This beam carries a small sliding carriage and encloses its drive belt. Heights are from the underside of the end blocks, widths from the centre plane.

- Fits between two end blocks 603 mm apart. Each is held by four M5 screws at ±11.5, heights 17 and 31, reaching 14 mm in.
- Holds two hardened 6 mm rods at ±21, height 43, open to the outside for grooved rollers. The rollers, 17 in diameter, run at ±31.25 and reach down to height 39.
- Belt, 20 wide: upper run at height 46, return at 6 to 8.5. Belt clamps, 30 wide, travel under the upper run down to 37.7.
- M4 nuts for slot 5 at height 15.5.
- A switch flag on one side: two M3 screws at height 28.5, 46.9 and 58.9 from one end.
- Two feet grip its sides in channels 50.2 wide, 429 apart.
- Load: 57 N at mid-span. Dry classroom. 400 a year.

The section is the same over 603 mm and needs a channel, a duct, nut slots and screw ports, so I extrude it in 6063 and anodise it. It is 50 wide to suit the feet, with 2 mm walls.

Each rod lies in a groove whose 1.5 mm lips reach 1.2 mm past its centre. The lips are extruded 0.3 mm open and rolled shut, so the rods go in from the side. Below them the rail steps out at height 33, which is 6 mm under the rollers.

The channel is 31 wide, leaving 0.5 mm on each side of the clamps, and the return belt has a closed duct below. Four ports, each open over 60°, are tapped 17 mm deep for the end screws. Under the step the wall grows to 4.5 mm to give the flag's M3 screws enough thread.

The two floors alone give about 42,000 mm⁴, so 57 N over 429 mm bends the rail less than 0.04 mm.

The part in CadQuery (millimetres):

```python
"""Rail."""

import math
import cadquery as cq

CENTRES = 675  # 225 belt pitches
CARRIAGE_X = 133.5
BLOCK_L = 36
RAIL_L = CENTRES - 2 * BLOCK_L
RAIL_W, RAIL_LOW, RAIL_TOP, RAIL_R = 50, 1, 47.5, 0.5
RAIL_WALL = 2
SHOULDER_Z, NECK_Y = 33, 19.5
LIP_Y, LIP_Z = 22.2, 38.5
CHANNEL_Y, CHANNEL_Z = 15.5, 36  # floor of the belt channel
SLOT_Z, SLOT_W, SLOT_LIP, SLOT_DEEP, SLOT_ROOM = 15.5, 5.2, 1.8, 6.3, 8.6  # slot 5 of the 20 mm profile series
DUCT_Z = 12  # roof of the belt's return duct
PORT_Y, PORT_Z, PORT_CORE, PORT_BOSS, PORT_DEEP = 11.5, (17, 31), 4.2, 8.4, 17  # M5 screw ports
ROD_D = 6
ROD_Y = 21
ROD_Z = 43
RIB_T, RIB_Z = 4.5, 25.5  # the wall under the shoulder is thick enough to tap
SLIDER_L = 88
BUMPER_OUT = 6
HOME = BLOCK_L + BUMPER_OUT + SLIDER_L / 2 - CARRIAGE_X
SWITCH_AT = (-6.5, -55)
SWITCH_PRESSED = 7.6  # the lever's tip from the switch's back at home, between its trip point and its stop
FLAG_T = 1
FLAG_Z = 28.5
FLAG_HOLES = (12, 24)
FLAG_X = CARRIAGE_X + HOME + SWITCH_AT[0] - SWITCH_PRESSED - FLAG_T
SIDES = (-1, 1)


def both_sides(half):
    """The half outline and its mirror image, as one loop of points."""
    return half + [(-y, z) for y, z in half[::-1]]


side, back = RAIL_W / 2, RAIL_W / 2 - SLOT_DEEP
lip, inner = side - SLOT_LIP, back - RAIL_WALL
low, high = SLOT_Z - SLOT_ROOM / 2, SLOT_Z + SLOT_ROOM / 2
outside = [(side, RAIL_LOW), (side, SLOT_Z - SLOT_W / 2), (lip, SLOT_Z - SLOT_W / 2), (lip, low), (back, low), (back, high), (lip, high),
           (lip, SLOT_Z + SLOT_W / 2), (side, SLOT_Z + SLOT_W / 2), (side, SHOULDER_Z), (NECK_Y, SHOULDER_Z), (NECK_Y, LIP_Z - 1.5),
           (LIP_Y, LIP_Z), (LIP_Y, RAIL_TOP), (CHANNEL_Y, RAIL_TOP), (CHANNEL_Y, CHANNEL_Z)]
duct = [(side - RAIL_WALL, RAIL_LOW + RAIL_WALL), (side - RAIL_WALL, low - RAIL_WALL), (inner, low - RAIL_WALL), (inner, DUCT_Z)]
hollow = [(PORT_Y, DUCT_Z + RAIL_WALL), (PORT_Y, PORT_Z[0] + 2), (inner, PORT_Z[0] + 2), (inner, high + RAIL_WALL), (side - RAIL_WALL, high + RAIL_WALL),
          (side - RAIL_WALL, RIB_Z), (side - RIB_T, RIB_Z), (side - RIB_T, SHOULDER_Z - RAIL_WALL), (PORT_Y, SHOULDER_Z - RAIL_WALL), (PORT_Y, CHANNEL_Z - RAIL_WALL)]
ports = [(s * PORT_Y, z) for s in SIDES for z in PORT_Z]

rail = (
    cq.Workplane("YZ")
    .polyline(both_sides(outside)).close()
    .polyline(both_sides(duct)).close()
    .polyline(both_sides(hollow)).close()
    .extrude(RAIL_L)
    .edges("|X").fillet(RAIL_R)
)

rail = rail.union(cq.Workplane("YZ").pushPoints(ports).circle(PORT_BOSS / 2).extrude(RAIL_L))
rail = rail.cut(cq.Workplane("YZ").pushPoints(ports).circle(PORT_CORE / 2).extrude(RAIL_L))
for y, z in ports:  # each port is open over 60 degrees
    opening = (
        cq.Workplane("YZ", origin=(0, y, z))
        .transformed(rotate=(0, 0, math.degrees(math.atan2(sum(PORT_Z) / 2 - z, -y))))
        .rect(PORT_BOSS / 2 + 0.3, PORT_CORE / 2, centered=(False, True))
        .extrude(RAIL_L)
    )
    rail = rail.cut(opening)

rods = cq.Workplane("YZ").pushPoints([(s * ROD_Y, ROD_Z) for s in SIDES]).circle(ROD_D / 2).extrude(RAIL_L)
rail = rail.cut(rods)

flag_holes = (
    cq.Workplane("XZ", origin=(0, -RAIL_W / 2, 0))
    .pushPoints([(FLAG_X + x - BLOCK_L, FLAG_Z) for x in FLAG_HOLES])
    .circle(3 / 2)
    .extrude(-RIB_T)
)
rail = rail.cut(flag_holes)

for x, depth in ((0, PORT_DEEP), (RAIL_L, -PORT_DEEP)):
    rail = rail.cut(cq.Workplane("YZ", origin=(x, 0, 0)).pushPoints(ports).circle(5 / 2).extrude(depth))

result = rail
```
